Four small ultrasonic sensors look out under the skirt of a mobile robot to find feet, and each needs a bracket that hangs it from the chassis, so 400 are needed a year. Measured from the middle of the sensor's back, the chassis underside is 53.5 mm up, with two M4 threads 20 mm apart and 15 mm behind; the 15 g sensor is 27 wide, 13 high and 21 deep, and has two M3 threads 18 mm apart on its centre line. Nothing may hang lower than the sensor, which clears the floor by 20 mm, and a castor sweeps a 52 mm radius about a point 73 mm to one side and 32 mm behind.

The sensor weighs 15 g, so the bracket only has to put it in the right place and keep it level. One bend in 1.9 mm DC01 sheet does that. The laser cuts the outline and all four holes in the flat.

The upright leg is 60 mm high and ends flush with the sensor's lower edge, so it costs no ground clearance. The 24 mm flange turns away from the sensor. Its two M4 screws are therefore reached from below, behind the sensor, which can stay in place. Both pairs of holes lie symmetrically in the 36 mm width, so the same piece serves left and right, front and rear.

The leg stays about 10 mm outside the castor's sweep. Black powder coat protects the steel close to a floor that gets mopped.

The model, in CadQuery:

```python
"""Sensor bracket."""

import cadquery as cq

CLEAR = {2.5: 2.9, 3: 3.4, 4: 4.5, 5: 5.5, 6: 6.6, 8: 9}
CHASSIS_Z = 80
SONAR = (27, 13, 21)
SONAR_LOW = 20
SONAR_SCREWS = 18
SONAR_Z = SONAR_LOW + SONAR[1] / 2
SONAR_BRACKET, SONAR_BRACKET_SCREWS = (36, SONAR[1] / 2, CHASSIS_Z - SONAR_Z, 24), (-10, 10)  # wide, below and above its sensor's middle, flange
PANEL_T = 1.9
PANEL_R = 2.5
PANEL_SCREW_IN = 15

SONAR_HOLES = [(i * SONAR_SCREWS / 2, 0) for i in (-1, 1)]


def hanger(wide, low, top, flange, screws):
    """An angle of sheet. Its outer face lies on z = 0 and y is up; the flange is screwed under a plate."""
    angle = (
        cq.Workplane("YZ")
        .polyline([(-low, 0), (top, 0), (top, flange), (top - PANEL_T, flange), (top - PANEL_T, PANEL_T), (-low, PANEL_T)])
        .close()
        .extrude(wide / 2, both=True)
    )
    for corner, r in (((top, 0), PANEL_R + PANEL_T), ((top - PANEL_T, PANEL_T), PANEL_R)):
        angle = angle.edges("|X").edges(cq.selectors.NearestToPointSelector((0, *corner))).fillet(r)
    return (
        angle.copyWorkplane(cq.Workplane("XZ", origin=(0, top, 0)))
        .pushPoints([(x, PANEL_SCREW_IN) for x in screws])
        .circle(CLEAR[4] / 2)
        .cutBlind(PANEL_T)
    )


result = (
    hanger(*SONAR_BRACKET, SONAR_BRACKET_SCREWS)
    .copyWorkplane(cq.Workplane("XY"))
    .pushPoints(SONAR_HOLES)
    .circle(CLEAR[3] / 2)
    .cutThruAll()
)
```
